A shelf between the side walls of a power box, 60 a year. Its top carries four DC supplies, and cooling air (48 m³/h) must rise through it. From the case centre, x runs right and y rearward.
- Walls: 526 mm apart. M4 screws come through them at y −30, 58, 146, 11 mm below the shelf's top.
- Supplies: 38 × 199 mm, 0.7 kg each, centred at y 60, x −148, −100, −25, 122. M3 from below at y −15 and 135.
- Circuit board: M3 standoffs at x 3, 48, 93, y −17 and 40.
- Cover tether: 5 mm eye at (230, −38).
- Push-in cable mounts, 4.8 mm holes: on top at (54, −41) and (160, −15); facing forward, 11 mm below the top, at x −120, −72, 18, 106.

The rear panel stands at y 180. Clean room.

The shelf must be stiff across 526 mm and still let air through. I use a pan of 1.52 mm steel, punched, bent and nickel plated, 220 mm deep and centred on the middle wall screw.

All four edges turn down 20 mm. The end flanges take the wall screws in pressed nuts. The long ones are the beams: under the supplies' 27 N the middle sinks by less than 0.1 mm. The front one also carries four cable mounts.

Air passes through three columns of 14 slots, 50 × 5 mm, centred at x −215, −62 and 200. The outer two lie clear of the supplies. The middle one lies between two of them, which cover 13 mm of its width. About 9,600 mm² stays open, so at 48 m³/h the air moves at only 1.4 m/s.

The M3 holes for the supplies are 4.5 mm, which takes up tolerance between the four units.

The model, in CadQuery:

```python
"""Deck."""

import cadquery as cq

T = 1.52                                # 16 gauge sheet
WIDTH = 529                             # over the walls
PAST_BEND = 1                           # reach of a bend relief past the bend
NUT_INSET = 11
CLEARANCE = {3: 4.5, 4: 5.5, 6: 7.5}                               # roomy, to take up tolerance
CLINCH = {3: (4.2, 6.3, 1.5), 4: (5.4, 7.9, 2), 6: (8.7, 11, 4)}   # hole, body, height
VENT = (50, 5)
VENT_PITCH = (60, 12)
DECK_VENT_XS, DECK_VENTS = [-215, -62, 200], (1, 14)
DECK_Y, DECK_D, DECK_FLANGE, DECK_SCREW_YS = 58, 220, 20, [-30, 58, 146]
SUPPLY_XS = [-148, -100, -25, 122]
SUPPLY_Y = 60
SUPPLY_PITCH = 150
BOARD_AT = (48, 5)
BOARD_HOLES = [(x, y) for x in (-45, 0, 45) for y in (-22, 35)]
TETHER_AT = (230, -38)
TETHER_HOLE = 5
DECK_EDGE = DECK_Y - DECK_D / 2
FAN_LEAD_X = 160
MOUNT_HOLE = 4.8
SUPPLY_RUN_XS = [-120, -72, 18, 106]
MOUNTS = [(54, DECK_EDGE + NUT_INSET), (FAN_LEAD_X, -15)]

# The deck is modelled upside down, its top on z = 0 and its middle at the origin: this plane takes the product's x and y.
PRODUCT = cq.Plane(origin=(0, DECK_Y, 0), xDir=(1, 0, 0), normal=(0, 0, -1))


def channel(width, length):
    """A sheet with the two edges that run along y turned up."""
    outer = (
        cq.Workplane()
        .box(width, length, DECK_FLANGE, centered=(True, True, False))
        .edges("|Y and <Z").fillet(2 * T)
    )
    inner = (
        cq.Workplane(origin=(0, 0, T))
        .box(width - 2 * T, length, DECK_FLANGE, centered=(True, True, False))
        .edges("|Y and <Z").fillet(T)
    )
    return outer.cut(inner)


def pan(width, depth):
    """A sheet with all four edges turned up and open corners."""
    corner = 2 * T + PAST_BEND
    sides = channel(width, depth - 2 * corner)
    ends = channel(depth, width - 2 * corner).rotate((0, 0, 0), (0, 0, 1), 90)
    return sides.union(ends)


def pierce(points, d):
    """Round holes through the sheet at places of the product."""
    return cq.Workplane(PRODUCT).pushPoints(points).circle(d / 2).extrude(5, both=True)


deck = pan(WIDTH - 2 * T, DECK_D)

for x in DECK_VENT_XS:
    deck = deck.cut(
        cq.Workplane(origin=(x, 0, 0))
        .rarray(*VENT_PITCH, *DECK_VENTS)
        .rect(*VENT)
        .extrude(5, both=True)
    )

# Board standoffs, tether eye, tie mounts and supply screws
deck = (
    deck
    .cut(pierce([(BOARD_AT[0] + x, BOARD_AT[1] + y) for x, y in BOARD_HOLES], CLINCH[3][0]))
    .cut(pierce([TETHER_AT], TETHER_HOLE))
    .cut(pierce(MOUNTS, MOUNT_HOLE))
    .cut(pierce([(x, SUPPLY_Y + s * SUPPLY_PITCH / 2) for x in SUPPLY_XS for s in (-1, 1)], CLEARANCE[3]))
)

# Tie mounts of the supply run, in the front flange
deck = deck.cut(
    cq.Workplane("XZ", origin=(0, DECK_D / 2, NUT_INSET))
    .pushPoints([(x, 0) for x in SUPPLY_RUN_XS])
    .circle(MOUNT_HOLE / 2)
    .extrude(5, both=True)
)

# Clinch nuts for the wall screws, in both side flanges
deck = deck.cut(
    cq.Workplane("YZ")
    .pushPoints([(DECK_Y - y, NUT_INSET) for y in DECK_SCREW_YS])
    .circle(CLINCH[4][0] / 2)
    .extrude(WIDTH / 2, both=True)
)

result = deck
```
